- Stiffens the 1.52 mm aluminium side panels of an outdoor robot, which would otherwise drum and give under a hand. Two per panel.
- Datum: the panel's inner face, at mid-length.
- The panel spans 1,140 mm between posts. Its fixing blocks reach in to ±550 mm from the middle.
- The ribs lie about 280 mm apart in height. Below the lower one, a fixing block ends 25 mm under the rib's top line.
- An upright of the frame stands 27.7 mm behind the panel and must not be touched.
- The panel's outside is painted and on show, so nothing may mark it.
- Damp air inside; water must not collect.
- 40 a year.

Nothing may show outside, so the rib is bonded on, and that asks for a flat flange. A stock 20 × 20 × 2 angle in 6063-T6 offers one leg for the adhesive and one standing off the panel for stiffness.

Its second moment of area is about 2,900 mm⁴. A 280 mm wide strip of the bare sheet has 280 × 1.52³ / 12 = 82 mm⁴, so the angle is some 35 times as stiff.

The standing leg ends 7.7 mm short of the upright. It goes at the top, with the bonded leg hanging down, so the angle forms no gutter and still clears the block below by 5 mm. Cut to 1,060 mm, it stops 20 mm short of the fixing blocks at each end. The only work is two saw cuts: no holes, no bends, and no coating, since it stays inside.

CAD program (build123d, mm):

```python
"""Long rib. Its length runs along z; x points inwards from the panel's inner face, and y points down from the rib's top."""

from build123d import *

RIB = 20
RIB_WALL = 2
LONG_RIB = 1060


def outline(points, plane=Plane.XY):
    """A polygon through (u, v) or (u, v, corner radius)."""
    corners = [p[:2] for p in points]
    if sum(a[0] * b[1] - a[1] * b[0] for a, b in zip(corners, corners[1:] + corners[:1])) < 0:
        corners.reverse()
    with BuildSketch(plane) as s:
        Polygon(*corners, align=None)
        for p in points:
            if len(p) > 2 and p[2]:
                fillet(s.vertices().sort_by_distance((p[0], p[1], 0))[0], p[2])
    return s.sketch


length = LONG_RIB

with BuildPart() as p:
    extrude(outline([(0, 0), (RIB, 0), (RIB, RIB_WALL), (RIB_WALL, RIB_WALL), (RIB_WALL, RIB), (0, RIB)]), length / 2, both=True)

result = p.part
```
